A carbon rod, 6 mm in diameter, sticks out from a deck like a fishing rod and holds up a cable chain. We need the piece that holds its root.

Datum: the middle of four 3.4 mm holes in the deck, 15 apart across and 25 along. The rod lies on the deck over this point, turned 4.5 degrees from the long direction, clockwise seen from above. Its tail ends 22 behind the point, and the deck's edge is 49 in front. The deck is 6 thick, and 2.9 x 13 thread-forming screws come up from below. A circuit board hangs 10 mm above the deck.

The chain pulls the tip down with 2 N, 879 beyond the deck's edge, so the rod levers up at your piece with 2 x 879/49 = 36 N. It must not slide or turn. Spray and sand get in. One machine a year, with one of these.

With 10 mm under the board, the clamp has to be a low block over the rod. It is 24 x 42 x 8, printed solid in PETG on its back with the groove upward, so nothing needs support.

The groove is 6 mm wide with a round bottom and runs at 4.5 degrees, so the screw holes stay square to the deck. The block stands 0.3 mm off the deck when it first touches the rod. The screws therefore squeeze the rod and not the deck, and friction keeps it from sliding. Its top is then 8.3 above the deck, 1.7 under the board.

Four 2.3 pilot holes go right through. A 13 mm screw leaves 7 above the deck, so nearly 7 mm of it sits in the block, point included. Each screw takes 36/4 = 9 N of the rod's lift, besides its own clamping force. The 42 mm length covers nearly all of the rod's tail.

CAD program (FreeCAD, mm):

```python
"""Stay clamp. About the rod's axis."""

import FreeCAD as App
import Part
from FreeCAD import Vector

DECK_PITCH_X = 15
DECK_PITCH_Y = 25
PILOT_2_9 = 2.3  # for thread-forming screws
STAY_D = 6
STAY_SPLAY = 4.5
STAY_CLAMP, STAY_NIP = (24, 42, 8), 0.3  # it stands this much off the deck, so that its screws squeeze the rod
STAY_SCREWS = [(x * DECK_PITCH_X / 2, y * DECK_PITCH_Y / 2) for x in (-1, 1) for y in (-1, 1)]

width, length, height = STAY_CLAMP
bottom = STAY_NIP - STAY_D / 2
clamp = Part.makeBox(width, length, height, Vector(-width / 2, -length / 2, bottom))
clamp = clamp.makeFillet(3, [e for e in clamp.Edges if e.BoundBox.ZLength > height / 2])
screws = [Part.makeCylinder(PILOT_2_9 / 2, height, Vector(x, y, bottom)) for x, y in STAY_SCREWS]

# The rod's channel, round on top and open to the deck
r = STAY_D / 2
arc = Part.Arc(Vector(-r, -length, 0), Vector(0, -length, r), Vector(r, -length, 0)).toShape()
sides = Part.makePolygon([
    Vector(r, -length, 0),
    Vector(r, -length, -STAY_D),
    Vector(-r, -length, -STAY_D),
    Vector(-r, -length, 0),
])
channel = Part.Face(Part.Wire([arc] + sides.Edges)).extrude(Vector(0, 2 * length, 0))
channel.rotate(Vector(0, 0, 0), Vector(0, 0, 1), -STAY_SPLAY)

result = clamp.cut(screws).cut(channel)
Part.show(result)
```
